- Short, tapering tail of a toy dinosaur, which a child plugs in without tools.
- Datum: the hip axis, distances along the tail.
- It plugs into a slot 4.75 mm high and 3.35 mm wide at its mouth, at 8 mm. The slot narrows by 0.6 degrees a side and opens into free space at −4.6 mm. The boss around its mouth is 7.4 mm high and 5.8 mm wide.
- The tail ends about 24 mm from the datum.
- A finger pushes down with 10 N at 23 mm.
- Seen from both sides. 50,000 a year.

The push bends the tail by 10 × (23 − 8) = 150 N·mm at the slot's mouth. The tang there is 4.6 mm high and 3.2 mm thick, so it sees 150 / 11.3 = 13 MPa there, which ABS carries. The split end behind it is still to be tested.

The tang fills the slot's length and ends in two barbed prongs that catch behind its far end. A 1.6 mm gap frees them over about 7 mm. Each bends 0.4 mm on the way in, a strain of about 1.5%, which ABS takes for a few fittings.

The blade tapers from 9 mm to 2.6 mm in height and is 5.2 mm thick. Its root covers the boss's height and stops against it. Both sides are recessed to a 1.3 mm web inside a 1 mm rim, which avoids a thick lump that would sink. The piece is the same on both sides of its middle plane, so the mould parts there and needs no slides. Straight walls, up to 1.95 mm deep in the mould's opening direction, would drag on the steel. The recesses, the tang, the prongs and the gap therefore have 0.6 degrees of draft from the middle plane outwards: recesses and gap widen, tang and prongs narrow, all by at most 0.02 mm a side.

The part in CadQuery (millimetres):

```python
"""Tail."""

import math
import cadquery as cq

DRAFT = 1
SLIGHT = 0.6  # taper of the tang along its length, and draft of recesses, tang, prongs and gap, degrees a side
END = 0.15  # end play behind the barbs
BARB_LAND = 0.5
WALL = 1.5
TAIL_BOSS_FROM = -4.6
TANG, PRONG_FROM, PRONG_GAP, PRONG_BARB, PRONG_NOSE = (4.6, 3.2), 2.5, 1.6, 0.45, 2
TAIL_FROM, TAIL_TO = 8, 24
TAIL_ROOT, TAIL_TIP, TAIL_X, TAIL_RIM, TAIL_WEB, TAIL_TIP_R = 9, 2.6, 2.6, 1, 1.3, 1

slight = math.tan(math.radians(SLIGHT))
slope = (TAIL_ROOT - TAIL_TIP) / 2 / (TAIL_TO - TAIL_FROM)


def rim(x):
    """Half the width of the recess at x, a rim's width inside the blade's outline."""
    return TAIL_ROOT / 2 - slope * (x - TAIL_FROM) - TAIL_RIM * math.hypot(1, slope)


side = [(TAIL_FROM, -TAIL_ROOT / 2), (TAIL_TO, -TAIL_TIP / 2), (TAIL_TO, TAIL_TIP / 2), (TAIL_FROM, TAIL_ROOT / 2)]
blade = cq.Sketch().polygon([*side, side[0]]).vertices(">X").fillet(TAIL_TIP_R)
tail = cq.Workplane("XY").placeSketch(blade).extrude(TAIL_X, taper=DRAFT).faces(">Z").edges().fillet(0.3)

start, end = TAIL_FROM + WALL, TAIL_TO - 2
recess = (
    cq.Workplane("XY", origin=(0, 0, TAIL_WEB / 2))
    .polyline([(start, -rim(start)), (end, -rim(end)), (end, rim(end)), (start, rim(start))])
    .close()
    .extrude(TAIL_X, taper=-SLIGHT)
)
tail = tail.cut(recess)

# Tang with two barbed prongs, which catch behind the slot's far end
ledge, waist = TAIL_BOSS_FROM - END, TANG[0] / 2 - (TAIL_FROM - TAIL_BOSS_FROM) * slight
edge = [
    (TAIL_FROM + 2 * END, TANG[0] / 2),
    (ledge, waist),
    (ledge, waist + PRONG_BARB),
    (ledge - BARB_LAND, waist + PRONG_BARB),
    (ledge - PRONG_NOSE, waist - END),
]
tang = (
    cq.Workplane("XY")
    .polyline([*edge, *((x, -y) for x, y in edge[::-1])])
    .close()
    .extrude(TAIL_X, taper=SLIGHT)
)

# the block gives its thickness
foot, tip = TAIL_FROM + END, ledge - PRONG_NOSE - END
thick, thin = TANG[1] / 2, TANG[1] / 2 - (foot - tip) * slight
block = (
    cq.Workplane("XZ")
    .polyline([(tip, -thin), (foot, -thick), (foot, thick), (tip, thin)])
    .close()
    .extrude(TAIL_ROOT / 2, both=True)
)
tail = tail.union(tang.intersect(block))

gap = (
    cq.Workplane("XY")
    .moveTo(-TAIL_FROM, -PRONG_GAP / 2)
    .lineTo(PRONG_FROM - PRONG_GAP / 2, -PRONG_GAP / 2)
    .threePointArc((PRONG_FROM, 0), (PRONG_FROM - PRONG_GAP / 2, PRONG_GAP / 2))
    .lineTo(-TAIL_FROM, PRONG_GAP / 2)
    .close()
    .extrude(TAIL_X, taper=-SLIGHT)
)
tail = tail.cut(gap)

result = tail.mirror("XY", union=True)  # the mould parts here, and all walls are drafted away from it
```
